A spray boom hangs under a drone's arm on a carrier. The piece wanted here goes over the top of the arm and holds the carrier up against it. Datum: the arm tube's axis, along x.

- Arm tube: 30 mm outside, thin-walled laminate that must not be dented.
- Carrier below: a half saddle 22 mm long, with flat ears up to z −0.5 and M3 threads 21.5 mm to each side.
- Carrier and boom weigh 0.25 kg. The boom reaches further outward than inward, so a 3 g landing gives 7 N down and 1.2 N m of tipping along the tube.
- It stays on the arm when the boom comes off.
- Rain, pesticide.
- 400 a year, without special tooling.

The tipping moment governs, not the weight. Over two thirds of a 22 mm saddle, 1.2 N m becomes about 80 N, so the cap uses the carrier's full 22 mm length and spreads its grip on the thin tube.

It is profiled from 6061-T6 bar in one outline and then drilled in a jig, which suits 400 a year, and anodised against the spray.

The saddle has the tube's own 15 mm radius, for contact all round, under a 3 mm wall. It ends 0.5 mm above the axis. With the carrier's ears 0.5 mm below, a 1 mm gap remains, and the screws clamp the tube before the ears can meet.

The ears reach 25.5 mm to each side and are 7.5 mm thick, stiff enough not to bend as the screws pull. They have 3.4 mm clearance holes at ±21.5 mm. Radii of 4.2 mm blend them into the saddle.

The model, in CadQuery:

```python
"""Hanger cap."""

import cadquery as cq

CLAMP_GAP = 1
M3_CLEAR = 3.4
TUBE_D = 30
HANGER_W = 22
HANGER_WALL = 3
HANGER_FILLET = 4.2
ARM_EARS = (21.5, 25.5, 8)


def saddle(d, ears, width):
    """Half a clamp, over a tube of diameter d."""
    _, end, high = ears
    side = cq.Workplane("YZ").workplane(offset=-width / 2)
    outer = d / 2 + HANGER_WALL
    corners = cq.selectors.BoxSelector(
        (-width, -outer, high - 0.01), (width, outer, high + 0.01)
    )
    return (
        side.circle(outer)
        .extrude(width)
        .union(cq.Workplane("XY").box(width, 2 * end, 2 * high))
        .edges("|X")
        .edges(corners)
        .fillet(HANGER_FILLET)
        .intersect(
            cq.Workplane("XY")
            .workplane(offset=CLAMP_GAP / 2)
            .rect(2 * width, 2 * end)
            .extrude(d - CLAMP_GAP / 2)
        )
        .cut(side.circle(d / 2).extrude(width))
    )


d = TUBE_D
ears = ARM_EARS
hole = M3_CLEAR

holes = (
    cq.Workplane("XY")
    .pushPoints([(0, -ears[0]), (0, ears[0])])
    .circle(hole / 2)
    .extrude(d)
)

result = saddle(d, ears, HANGER_W).cut(holes)
```
